Between a robot's wrist head and the reducer that turns its tool flange, this piece joins the two and carries the reducer's input shaft; its rim stays in view, and 3,000 are needed a year. Along the flange axis from the wrist centre, the head offers a face at 46 mm with a 40 mm bore, 4 mm deep, a 29 mm way from its floor in to the shroud, and eight M3 threads on a 64 mm circle; the reducer brings a 57 mm body that ends at 48 mm and a 70 mm flange that seats at 57.5 mm, under the same screws; the shaft runs in two 8 × 16 × 5 mm bearings whose outer faces lie at 20.3 and 47 mm, and a grease shroud with a 22.2 mm mouth reaches out to 24 mm. The joint takes 22 N m of bending and 8 N m of torque.

Every surface that matters is round and on one axis, so the piece is turned from bar. Stainless 303 cuts freely and needs no paint on the visible rim or on the fits.

A 70 mm rim matches the reducer's flange. Its 57 mm bore centres the reducer, and the floor stops 0.2 mm short of the reducer's back, so the flange seats first. A pilot 0.03 mm under 40 mm centres the ring in the head.

Behind it a 22 mm snout enters the shroud with 0.2 mm of play and leaves 3 mm of wall round the inner bearing. A 14 mm bore between the two bearings forms both shoulders and sets their middles 21.7 mm apart. The screws pass right through the rim. In bending the most loaded one takes 4×22/(8×0.064) = 172 N. A 0.4 mm tick on the rim marks the tool axis's zero.

CAD program (FreeCAD, mm):

```python
"""Bright ring."""

import math
import FreeCAD as App
import Part
from FreeCAD import Vector

LEAD_IN = 0.5
SLIP = 0.03  # what a pilot has less than its seat
CLEAR = {3: 3.4}

A6_LENGTH = 18
A6_BODY = 57
A6_OUTER = (64, 8, 22.5)  # screw circle of the housing: diameter, count, first angle
BEARING = {"688": (8, 16, 5, 4)}
MITRE_BACK = 20
HEAD_NOSE = 46
RING_D, RING_FRONT = 70, 57.5
RING_PILOT = 40
SNOUT_D = 22
SHIM = (10, 0.3)  # behind each mitre gear, chosen from 0.1 to 0.5 for the backlash and the contact pattern
SHAFT_BEARINGS = (MITRE_BACK + SHIM[1], 42)
A6_FACE = 66
TICK = 0.4  # deep


def circle_of(pcd, count, start=0.0):
    angles = [math.radians(start + 360 * k / count) for k in range(count)]
    return [(pcd / 2 * math.cos(a), pcd / 2 * math.sin(a)) for a in angles]


def notch(a, b, depth):
    """A V of 90 degrees along z in the +Y side, from its round end at a to b."""
    h = depth + 0.8
    up, across = Vector(0, h, 0), Vector(h, 0, 0)
    vee = Part.Face(Part.makePolygon([a, a + up - across, a + up + across, a])).extrude(b - a)
    tip = Part.Face(Part.makePolygon([a, a + up + across, a + up, a])).revolve(a, Vector(0, 1, 0), 180)
    return vee.fuse(tip)


def spun(outline):
    """Turns a closed outline of (diameter, z) about z."""
    points = [Vector(d / 2, 0, z) for d, z in outline]
    section = Part.Face(Part.makePolygon(points + points[:1]))
    return section.revolve(Vector(0, 0, 0), Vector(0, 0, 1), 360)


def bearing_bore(end):
    """The inside of a carrier for the two bearings of a bevel shaft, from its far end back to the gear."""
    _, d, width, _ = BEARING["688"]
    near, far = SHAFT_BEARINGS
    return [(d + 0.6, end), (d, end - 0.3), (d, far), (d - 2, far), (d - 2, near + width), (d, near + width), (d, near + 0.8),
            (d + 0.6, near + 0.5)]


def ring_outline():
    near = SHAFT_BEARINGS[0] + 0.5
    floor = A6_FACE - A6_LENGTH - 0.2
    return [(SNOUT_D - 1, near), (SNOUT_D, near + LEAD_IN), (SNOUT_D, HEAD_NOSE - 5), (RING_PILOT - 12, HEAD_NOSE - 3),
            (RING_PILOT - SLIP - 1, HEAD_NOSE - 3), (RING_PILOT - SLIP, HEAD_NOSE - 2.5), (RING_PILOT - SLIP, HEAD_NOSE),
            (RING_D - 0.6, HEAD_NOSE), (RING_D, HEAD_NOSE + 0.3), (RING_D, RING_FRONT), (A6_BODY + 1, RING_FRONT),
            (A6_BODY, RING_FRONT - LEAD_IN), (A6_BODY, floor), *bearing_bore(floor)]


RING_HOLES = [Part.makeCylinder(CLEAR[3] / 2, RING_FRONT - HEAD_NOSE + 1, Vector(x, y, HEAD_NOSE - 0.5))
              for x, y in circle_of(*A6_OUTER)]
RING_TICK = notch(Vector(0, RING_D / 2 - TICK, HEAD_NOSE + 5), Vector(0, RING_D / 2 - TICK, RING_FRONT + 1), TICK)  # at +Y, the upper side on the robot

part = spun(ring_outline())
for hole in RING_HOLES:
    part = part.cut(hole)
part = part.cut(RING_TICK)

result = part
Part.show(result)
```
